This is one side of a floor-standing control cabinet in a dusty wood shop. It closes a welded shell 550 mm deep and 1,350 mm high, and covers the shell's edges. A frame 22 mm wide is welded inside its front edge.

Place four bought items on it:

- an outlet filter, 150 mm square, with a 124 mm square cut-out and four M5 screws on a 137 mm square;
- the main isolator, on a 22 mm mount with a 66 mm plate, within easy reach from the front;
- an air unit, 170 mm wide, 70 mm above and 125 mm below its centre, with two M5 threads 60 mm apart and a 24 mm opening between them for its lines;
- an M25 gland for the mains cable, which comes along the floor.

The door's fan blows in 165 mm above the wall's foot. The press brake stops at 1,250 mm. Sixty a year are needed.

At 1,350 mm the wall is longer than the brake, so it stays a flat sheet. The shell and the front frame stiffen its edges once it is welded on. DC01, 1.9 mm thick, is laser-cut with every opening in one pass, then coated with the cabinet.

The fan blows in near the floor, so the outlet filter goes high, 1,110 mm above the wall's foot and in the middle of the depth. The air then crosses the whole cabinet.

The isolator sits 70 mm from the front edge and 765 mm up, where a hand finds it from the door. The gland is low, 100 mm up, close to where the cable arrives. The air unit takes the space between, centred 560 mm up and 290 mm from the front, clear of both.

Screw holes are 5.5 mm, the isolator's 22.3 mm and the gland's 25.5 mm.

The model, in CadQuery:

```python
"""Left wall. y = 0 is the floor, 150 under the wall's foot; x = 0 is the front edge, with the back toward -x, and z = 0 is the outside."""

import cadquery as cq

T2 = 1.9
CLEAR = {4: 4.5, 5: 5.5, 6: 6.6, 8: 9, 10: 11, 12: 13.5, 16: 17.5, 20: 22}
CAB_D = 550
CAB_H = 1350
PLINTH_H = 150
SIDE_VENT_AT, ISOLATOR_AT, AIR_AT, GLAND_AT = (CAB_D / 2, 1260), (70, 915), (290, 710), (140, 250)


def span(size, middle=0):
    return middle - size / 2, middle + size / 2


def square(side):
    return [(x, y) for x in span(side) for y in span(side)]


def around(centres, pattern):
    return [(x + u, z + v) for x, z in centres for u, v in pattern]


VENT_CUT = 124
VENT_BOLTS = square(137)
AIR_BOLTS = [(-30, 0), (30, 0)]
BUTTON_HOLE = 22.3
GLAND_THREAD = 25


def on_wall(points):
    return [(-y, h) for y, h in points]


def cabinet_wall():
    return (
        cq.Workplane("XY")
        .moveTo(-CAB_D / 2, PLINTH_H + CAB_H / 2)
        .rect(CAB_D, CAB_H)
        .extrude(-T2)
        .edges("|Z")
        .fillet(3)
    )


def make_left_wall():
    vent = (
        cq.Workplane("XY")
        .pushPoints(on_wall([SIDE_VENT_AT]))
        .rect(VENT_CUT, VENT_CUT)
        .extrude(-T2)
        .edges("|Z")
        .fillet(4)
    )
    return (
        cabinet_wall()
        .cut(vent)
        .pushPoints(on_wall(around([SIDE_VENT_AT], VENT_BOLTS) + around([AIR_AT], AIR_BOLTS)))
        .hole(CLEAR[5])
        .pushPoints(on_wall([ISOLATOR_AT]))
        .hole(BUTTON_HOLE)
        .pushPoints(on_wall([GLAND_AT]))
        .hole(GLAND_THREAD + 0.5)
        .pushPoints(on_wall([AIR_AT]))
        .hole(24)
    )


result = make_left_wall()
```
